- Rises from a moving cross slide behind a gantry beam. It carries an arm that tows the energy chain on the beam's roof.
- Datum: the rear face and top edge of a steel mounting plate on the slide, 30 thick and 303 high; x = 0 at the post's middle. The plate ends at x = 60.
- The tow arm, a channel 160 wide and 3 thick, is welded on at the top, with its upper face at z = 632.
- The chain pulls along x, 455 mm in front of the mounting face, with about 100 N.
- Two cable looms, each up to 44 across, pass from front to back at x = ±38, z = 453.
- A drive's plate takes up the mounting face beyond x = -220.
- Indoors, dusty.
- 40 a year.

The load is small but sits high up, so stiffness for little weight matters. A channel bent from 3 mm S235 gives that: 160 wide like the arm above it, with 80 mm flanges, and 802 long. It is laser cut and takes two bends.

Its web lies flat on the mounting plate and overlaps it by 170 mm. Four M8 screws on a 100 mm square hold it. Along the chain's pull it bends only about a hundredth of a millimetre.

The pull also twists the post, since it acts 455 mm in front, and an open channel is soft in twist. A closed box would be stiffer, but the screws and looms would be hard to reach. Free to warp, the channel would turn 45,500 x 660 / (80,000 x 2,880) = 0.13 rad. Its fixed ends reduce that, but it has to be tested.

Two 50 mm holes pass the looms, with room for rubber grommets.

CAD program (CadQuery, mm):

```python
"""Tow post. Its y runs down from the middle of its length."""

import cadquery as cq

TROUGH_T = 3
CHAIN_H = 60
CHAIN_R = 185
LEG_WALL = 12
LEG_R = 40
BEAM_Z = 3390
BEAM_H = 500
CABLE_WAY = 50
TOW_X = 360
TOW_W = 160
TOW_D = 80
TOW_T = 3
TOW_Z0 = 3470
TOW_BOLTS = (100, 100)
TOW_PLATE_T = 6
TOW_LOOP_R = 70
LOOM_SPREAD = 38
TRAY_FLOOR = BEAM_Z + BEAM_H + TROUGH_T
TOW_Z1 = TRAY_FLOOR + 2 * CHAIN_R + TOW_PLATE_T + TOW_T
ISO_CLEAR = {3: 3.4, 4: 4.5, 5: 5.5, 6: 6.6, 8: 9, 10: 11, 12: 13.5, 16: 17.5, 20: 22}
BEND_R = {2: 2, 3: 3, 6: 8, 8: 10, 10: 12, LEG_WALL: LEG_R - LEG_WALL}  # inside radius for each sheet thickness
EDGE_BREAK = 0.3  # on the open cut edges, as the post is too large to tumble; 0 leaves them as cut
ON_FLOOR = (True, True, False)


def corners(w, h, at):
    return [(at[0] + i * w / 2, at[1] + j * h / 2) for i in (-1, 1) for j in (-1, 1)]


def row(count, pitch):
    return [(k - (count - 1) / 2) * pitch for k in range(count)]


def channel(width, height, length, t):
    """A bent channel along y: its web lies on z = 0 and its flanges stand up."""
    inside = (
        cq.Workplane("XY", origin=(0, 0, t))
        .box(width - 2 * t, length, height - t, centered=ON_FLOOR)
        .edges("|Y and <Z")
        .fillet(BEND_R[t])
    )
    return (
        cq.Workplane("XY")
        .box(width, length, height, centered=ON_FLOOR)
        .edges("|Y and <Z")
        .fillet(t + BEND_R[t])
        .cut(inside)
    )


def break_edges(part, size):
    """Chamfers both sides of a channel's cut faces."""
    if not size:
        return part
    return part.edges("(<Y or >Y or >Z) exc (|X and >Z)").chamfer(size)


TOW_WAYS = [(TOW_X + x, TRAY_FLOOR + 2 * CHAIN_R - CHAIN_H / 2 - 2 * TOW_LOOP_R) for x in row(2, 2 * LOOM_SPREAD)]
TOW_SCREWS = corners(*TOW_BOLTS, (TOW_X, TOW_Z0 + 80))

middle = (TOW_Z0 + TOW_Z1) / 2
part = break_edges(channel(TOW_W, TOW_D, TOW_Z1 - TOW_Z0, TOW_T), EDGE_BREAK)

web = cq.Workplane("XY", origin=(0, 0, TOW_T))  # the web's inner face
result = (
    part.copyWorkplane(web)
    .pushPoints([(x - TOW_X, middle - z) for x, z in TOW_SCREWS])
    .hole(ISO_CLEAR[8])
    .copyWorkplane(web)
    .pushPoints([(x - TOW_X, middle - z) for x, z in TOW_WAYS])
    .hole(CABLE_WAY)
)
```
